A scraper's blade is held by a clamp bar that presses on the blade in front and on a seat behind. Thicker blades need packing under the bar's rear.

- Datum: the blade's cutting edge. The blade ends 60 mm behind it; bar and seat end at 86.
- Five M8 screws stand 68 behind the edge, 72 apart; the outermost are 20 mm from the bar's ends.
- The bar sits right on a 1.5 mm blade. A 5 mm blade must raise it by 3.5, of which other packing gives 1.5.
- The middle screw stays in during the change.
- Packing not in use must stay on the machine and not get lost.
- Wet glue and dust; 240 a year, two to a machine.

3.5 less the 1.5 mm already there leaves 2 mm, so the thickness is settled. What remains is to make it hard to lose and quick to fit.

One plate spans two screws. Two plates then serve the four outer screws, while the middle one keeps the bar in place. With holes of 9 mm, 72 mm apart, the same plate can be stowed under the screws' heads on top of the bar when it is not needed.

It is 26 mm deep, from the blade's rear edge to the end of the seat, so it lies under the full depth of the bar's heel. It is 156 mm long, and its outer end is level with the bar's.

At 112 mm, with 20 mm beyond each of its screws, two plates would leave 104 mm of the heel bare around the middle screw. Fully tightened, that M8 screw of class 12.9 pulls with about 30 kN, three quarters of it on the heel. The 42 mm of bar behind its grip on the blade, 8 mm thick in S355, would reach some 650 MPa over that gap, and bend. So the plate reaches 44 mm further in and stops 8 mm from the middle screw's axis, clear of its 13 mm head when stowed. Over the 16 mm that stay bare, the same sum gives some 100 MPa. One plate of each pair is fitted turned over. The 1.5 mm plate lies in the same stack, so its designer is asked for the same 44 mm at the inner end, to 156 mm. Until it has them, the stack still leaves 104 mm without support and the bar bends as before, so neither plate is made before both are 156 mm long.

Stainless 304 needs no coating, which would wear and change the thickness. It is laser-cut from 2 mm sheet and deburred, with 2 mm corners.

The model, in build123d:

```python
"""Thick heel shim."""

from build123d import *

CLEAR = {3: 3.4, 4: 4.5, 5: 5.5, 6: 6.6, 8: 9, 10: 11, 12: 13.5}
BLADE = (60, 350, 1.5)
CLAMP_S = (10, 86)
CLAMP_SCREW_S = 68
CLAMP_SCREW_Y = (-144, -72, 0, 72, 144)
SHIMS = (1.5, 2)
SHIM_ENDS = (-100, 56)  # from midway between its screws; the long end reaches in beside the middle screw


def facing(point, way, across=None):
    """The place whose z points that way."""
    return Location(Plane(point, across or ((1, 0, 0) if abs(way[0]) < 0.9 else (0, 0, 1)), way))


Z = Vector(0, 0, 1)
CUT = Mode.SUBTRACT


def outline(points, plane=Plane.XY):
    """A face through these corners; a third number rounds that corner."""
    turn = sum(a[0] * b[1] - b[0] * a[1] for a, b in zip(points, [*points[1:], points[0]]))
    with BuildSketch(plane) as sketch:
        Polygon(*[p[:2] for p in (points if turn > 0 else points[::-1])], align=None)
        for p in points:
            if len(p) > 2:
                fillet(sketch.vertices().sort_by_distance((p[0], p[1], 0))[0], p[2])
    return sketch.sketch


def rod(d, z0, z1, mode=Mode.ADD):
    with Locations((0, 0, (z0 + z1) / 2)):
        Cylinder(d / 2, abs(z1 - z0), mode=mode)


def holes(d, depth, points, way):
    """Holes that enter at these points, against the way that the face looks."""
    with Locations(*[facing(p, tuple(way)) for p in points]):
        rod(d, -depth, 0, CUT)


def rounded(x, y, r, plane=Plane.XY):
    """A rectangle with round corners; each size is (from, to), or a half size."""
    (x0, x1), (y0, y1) = [s if isinstance(s, tuple) else (-s, s) for s in (x, y)]
    return outline([(x0, y0, r), (x1, y0, r), (x1, y1, r), (x0, y1, r)], plane)


SHIM_Y = sum(CLAMP_SCREW_Y[-2:]) / 2
thick = SHIMS[1]

with BuildPart() as shim:
    extrude(rounded((-CLAMP_S[1], -BLADE[0]), SHIM_ENDS, 2), thick)
    holes(CLEAR[8], thick, [(-CLAMP_SCREW_S, y - SHIM_Y, thick) for y in CLAMP_SCREW_Y[-2:]], Z)

result = shim.part
```
